A lift-off plastic hood, about 7 kg, covers the back of our machine. At its front upper end it must find its place on a steel plate and rest there. Design the support, which stays inside the hood and must not show outside; we build 12 machines a year.

Take the plate's top face as datum, midway between its two 15 mm holes, which are 60 mm apart across the machine. The plate is 4 mm thick, with free space below.

The hood's inner face is about 52 mm above the datum. It falls toward the rear by roughly 4 mm in 24 mm and is slightly crowned, with a 3 m radius across. The hood comes straight down, guided by hand, perhaps 2 mm off. A person may lean on it with 300 N.

The upper face is bonded to a sloping, crowned roof and has to fit it, and the lower one a flat plate. Sintering in PA12 gives both in one piece, with no tool for a dozen a year.

The block is 24 mm long and 84 mm wide, and 50 to 54 mm high to follow the roof. Its flat underside rests on the plate, so the pegs only locate. At 300 N the pressure on about 1,700 mm² is below 0.2 MPa.

Two 14 mm pegs, 60 mm apart, drop into the 15 mm holes. They reach 16 mm down, and the last 6 mm taper to 10 mm. A tip can therefore enter when the hood is up to 2.5 mm off, and the cone draws it in. The full diameter runs 10 mm below the underside, right through the 4 mm plate, and leaves 0.5 mm of play each way.

The part in OpenSCAD (millimetres):

```openscad
/*
Roof block. Bonded under the hood's roof; its pegs drop into the steel plate.

Drawn in its place on the machine: the datum, midway between the holes on the plate's top face, is at (412, 0, 1154).
x runs to the rear and z up.
*/

$fn = 96;

HOOD_WALL = 5;
ROOF_LINE = [[150, 1268], [450, 1205], [760, 1174]];
ROOF_CROWN_R = 3000;
PEG_D = 14;
ROOF_PEG = [412, 30];
CONSOLE_TOP = 1292;
TOWER_TOP = 1150;
PLATE_T = 4;
SIDES = [-1, 1];

x = ROOF_PEG[0];
y = ROOF_PEG[1];

// Centre x, centre z and radius of the arc through three points of the side view.
function circle_through(p) =
    let (
        a = p[1] - p[0],
        b = p[2] - p[1],
        m = a * (p[0] + p[1]) / 2,
        n = b * (p[1] + p[2]) / 2,
        det = a[0] * b[1] - a[1] * b[0],
        c = [(m * b[1] - n * a[1]) / det, (a[0] * n - b[0] * m) / det]
    )
    [c[0], c[1], norm(p[0] - c)];

// The space above the roof's crowned inner skin, over the block.
module above_roof(inset) {
    arc = circle_through(ROOF_LINE);
    r = arc[2] + inset;
    crown = ROOF_CROWN_R - inset;
    half = y + 15;
    depth = 150;

    translate([arc[0], 0, arc[1]])
        rotate([90, 0, 0])
            rotate([0, 0, 259])
                rotate_extrude(angle = 3, $fn = 2880)
                    polygon(concat(
                        [[r - depth, half], [r - depth, -half]],
                        [for (i = [-15 : 15])
                            let (v = half * i / 15)
                            [r + crown - sqrt(crown * crown - v * v), v]]
                    ));
}

module peg() {
    cylinder(r1 = PEG_D / 2 - 2, r2 = PEG_D / 2, h = 6);
    translate([0, 0, 6])
        cylinder(d = PEG_D, h = 12);
}

module pad() {
    difference() {
        translate([x - 12, -y - 12, TOWER_TOP + PLATE_T])
            cube([24, 2 * y + 24, CONSOLE_TOP - TOWER_TOP - PLATE_T]);
        above_roof(HOOD_WALL);
    }
    for (s = SIDES)
        translate([x, s * y, TOWER_TOP + PLATE_T - 16])
            peg();
}

pad();
```
